- Connects a reaction frame, which takes the thrust of a wafer stage, to the main floor frame.
- Datum: underside of the main frame's front tube. Its front face is 127 mm high with 14 mm corner radii; the wall is 9.5 mm.
- A steel tongue, 76 mm wide and 38 mm thick, points forward from the plate. Its underside is 86 mm above the datum, and it is permanently joined.
- The tongue brings 1,900 N, pushing and pulling, and a tilting moment of 520 N m.
- The reaction frame's bracket ends 44 mm in front of the tube.
- The two frames must separate for transport.
- 24 a year, indoors.

The tilting moment governs. At the top row of screws the plate sees 520 N m plus 1,900 N × 39 mm, about 595 N m. Less two 9 mm holes, a section 108 × 25.4 mm takes that at 61 MPa; half the thickness would reach 245 MPa, past yield.

S235 suits the welded tongue. The plate is 130 mm high and reaches 9 mm above the tongue, which leaves room for the weld. The tongue covers the upper part, so all six M8 screws sit below it, in three rows at 22, 44 and 66 mm.

If the plate tips where the tube's lower corner radius begins, 14 mm up, the top row carries about 4.9 kN a screw, or 134 MPa. Their heads end 33 mm from the tube, clear of the bracket.

The outline is plasma cut with 8 mm corners, then drilled. Once the tongue is welded on, the unit is painted.

The part in FreeCAD (millimetres):

```python
"""Tie plate."""

import FreeCAD as App
import Part
from FreeCAD import Vector

FRONT = Vector(0, -1, 0)
CLEARANCE = {3: 3.4, 4: 4.5, 5: 5.5, 6: 6.6, 8: 9, 10: 11, 12: 13.5, 16: 17.5}


def pair(half, middle=0):
    return (middle - half, middle + half)


TIE_PLATE = (108, 130, 25.4)
width, height, thickness = TIE_PLATE

plate = Part.makeBox(width, thickness, height, Vector(-width / 2, -thickness, 3))
corners = [e for e in plate.Edges if e.BoundBox.YLength > thickness / 2]
plate = plate.makeFillet(8, corners)

# Clearance holes
holes = [
    Part.makeCylinder(CLEARANCE[8] / 2, thickness, Vector(x, 0, z), FRONT)
    for x in pair(39)
    for z in (22, 44, 66)
]
plate = plate.cut(holes)

result = plate
Part.show(result)
```
